- An upright in one side of a welded cabinet frame. The low rail of a neighbouring booth is bolted to it.
- It stands between two horizontal rails of 38.1 mm square steel tube, one above the other. Datum: the top of the lower rail. The upper rail's underside is at 440.8 mm.
- Two M6 screws come in from outside on its centre line, at 81.6 and 191.6 mm. Only the outside can be reached once the cabinet is closed.
- A 1.5 mm panel lies flat against the outer face of rails and stud.
- Load: 500 N, a person leaning on the booth.
- Dry hall; 40 a year.

I take the same 38.1 x 2.1 mm S235 tube as the rails. Its outer face then lines up with theirs under the panel, and it welds to them with square saw cuts. Length is the gap itself, 440.8 mm.

A 2.1 mm wall is too thin for a useful M6 thread, and nobody can hold a nut inside. Rivet nuts solve both, in 9 mm holes at the two screw heights. The holes are countersunk to 11 mm so that the nuts lie flush and don't push the panel out.

Taken as a simple beam with the load at mid-height, the moment is at most 500 N x 441 mm / 4 = 55 N m. With one wall opened by a hole, the section modulus is about 2,700 mm³, so the stress is near 20 MPa. The tube is chosen to match its neighbours and has strength to spare. It is powder coated with the frame.

The model, in CadQuery:

```python
"""Frame stud."""

import cadquery as cq

THICK_PLATE = 12.7
RIVET_HOLE = {5: 7, 6: 9}
RIVET_SINK = 1
BAR = 40
HALF = BAR / 2
BRACKET_HOLE = 35
DECK_Z = 670
TUBE, TUBE_WALL, TUBE_R, FRAME_H = 38.1, 2.1, 4, 517  # welded frame behind the panels
FRAME_TOP = DECK_Z - THICK_PLATE
FRAME_Z = FRAME_TOP - FRAME_H
LOW_RAIL_Z = 315


def block(x, y, z, radius):
    """A box of a centred size, standing on z = 0. radius rounds its upright edges."""
    return cq.Workplane("XY").box(x, y, z, centered=(True, True, False)).edges("|Z").fillet(radius)


def box_tube(length, seats=(), size=TUBE, wall=TUBE_WALL, radius=TUBE_R):
    """Square tube along z, with countersunk holes for rivet nuts."""
    tube = block(size, size, length, radius).cut(
        block(size - 2 * wall, size - 2 * wall, length, radius - wall)
    )
    left = cq.Workplane("ZY", origin=(-size / 2, 0, 0))
    for thread, z in seats:
        hole = RIVET_HOLE[thread]
        tube = (
            tube.copyWorkplane(left)
            .pushPoints([(z, 0)])
            .cskHole(hole, hole + 2 * RIVET_SINK, 90, depth=wall + 0.5)
        )
    return tube


LOW_RAIL_SCREWS = [LOW_RAIL_Z + way * (HALF + BRACKET_HOLE) for way in (1, -1)]
FRAME_SEATS = {"Frame stud": [(6, z - FRAME_Z - TUBE) for z in LOW_RAIL_SCREWS]}


def make_frame_stud():
    return box_tube(FRAME_H - 2 * TUBE, FRAME_SEATS["Frame stud"])


result = make_frame_stud()
```
